The welded base of an outdoor substation carries two switchboards on four cross-members. Design one member that serves in all four places.

- It spans two channel side rails. Their webs are 2,388 mm apart inside, with 108 mm free between upper and lower flange.
- A 5 mm floor plate lies on it, its underside level with those of the upper flanges.
- M10 bolts hold the boards down through the floor. From the middle of the member they stand at ±150 mm under one board and at ±770 mm under the other.
- Nobody can reach under the floor when the boards go in.
- Each board weighs about 500 kg and rests on two members. Lifting at 2 g puts 4.9 kN on each.
- Cables rise 165 mm to either side of one member.
- The air from the foundation is damp.
- 800 are needed a year.

This is a beam that also has to hold bolts tightened from above. I use S235 channel, 100 x 50 x 6 mm, sawn to 2,388 mm, so that it reaches from web to web and can be welded there. It is painted with the frame.

The channel stands upright. At 100 mm it fits between the rails' flanges, with its top against the upper ones, where the floor lies. If the whole 4.9 kN acted in the middle, the moment would be 4,900 x 2,388 / 4 = 2.9 kNm. On a section modulus of 33,400 mm³ that is about 90 MPa, and about the same at the bolt holes 150 mm away.

A nut couldn't be held under the floor, so the 6 mm top flange is tapped M10, which gives four turns of thread. Each bearer has all four holes, at ±150 and ±770 mm. Two of them stay empty, but one part then fits under either board.

The model, in build123d:

```python
"""Floor bearer."""

from build123d import *

def span(size, middle=0):
    return middle - size / 2, middle + size / 2


def grid(us, vs):
    return [(u, v) for u in us for v in vs]


THROUGH = 6000  # longer than any piece
DEPTH = 2400
BASE_WALL = 6
BEARER_H, BEARER_FLANGE = 100, 50
MV_BOLT_YS = span(1540)
LV_BOLT_YS = span(300)
X, Y, Z = Vector(1, 0, 0), Vector(0, 1, 0), Vector(0, 0, 1)
ACROSS = {"X": (Plane.YZ, X), "Y": (Plane.XZ, Y), "Z": (Plane.XY, Z)}


def outline(*corners):
    """A polygon; a corner's third number is its radius."""
    with BuildSketch(mode=Mode.PRIVATE) as sketch:
        Polygon(*[c[:2] for c in corners], align=None)
        for u, v, radius in (c for c in corners if len(c) > 2):
            fillet(sketch.vertices().sort_by_distance((u, v, 0))[0], radius)
    return sketch.sketch


def channel(height, flange, wall):
    """A rolled channel with its back on the second axis."""
    h = height / 2
    return outline((0, -h), (flange, -h), (flange, wall - h), (wall, wall - h), (wall, h - wall), (flange, h - wall), (flange, h), (0, h))


def pattern(sketch, points):
    return Sketch([Pos(*point) * sketch.face() for point in points])


def circles(points, d):
    with BuildSketch(mode=Mode.PRIVATE) as sketch:
        Circle(d / 2)
    return pattern(sketch, points)


def pad(axis, sketch, start, end, mode=Mode.ADD):
    """Extrudes a sketch along an axis. Its coordinates are (y, z) for X, (x, z) for Y and (x, y) for Z."""
    plane, way = ACROSS[axis]
    extrude(Pos(way * min(start, end)) * (plane * sketch), amount=abs(end - start), dir=way, mode=mode)


def pocket(axis, sketch, start=-THROUGH, end=THROUGH):
    pad(axis, sketch, start, end, Mode.SUBTRACT)


def drill(axis, points, d, start=-THROUGH, end=THROUGH):
    pocket(axis, circles(points, d), start, end)


tapped_ys = [*LV_BOLT_YS, *MV_BOLT_YS]

with BuildPart() as p:
    pad("Y", Pos(-BEARER_FLANGE / 2, -BEARER_H / 2) * channel(BEARER_H, BEARER_FLANGE, BASE_WALL), *span(DEPTH - 2 * BASE_WALL))
    if tapped_ys:
        drill("Z", grid([0], tapped_ys), 10, -BASE_WALL, 0)

result = p.part
```
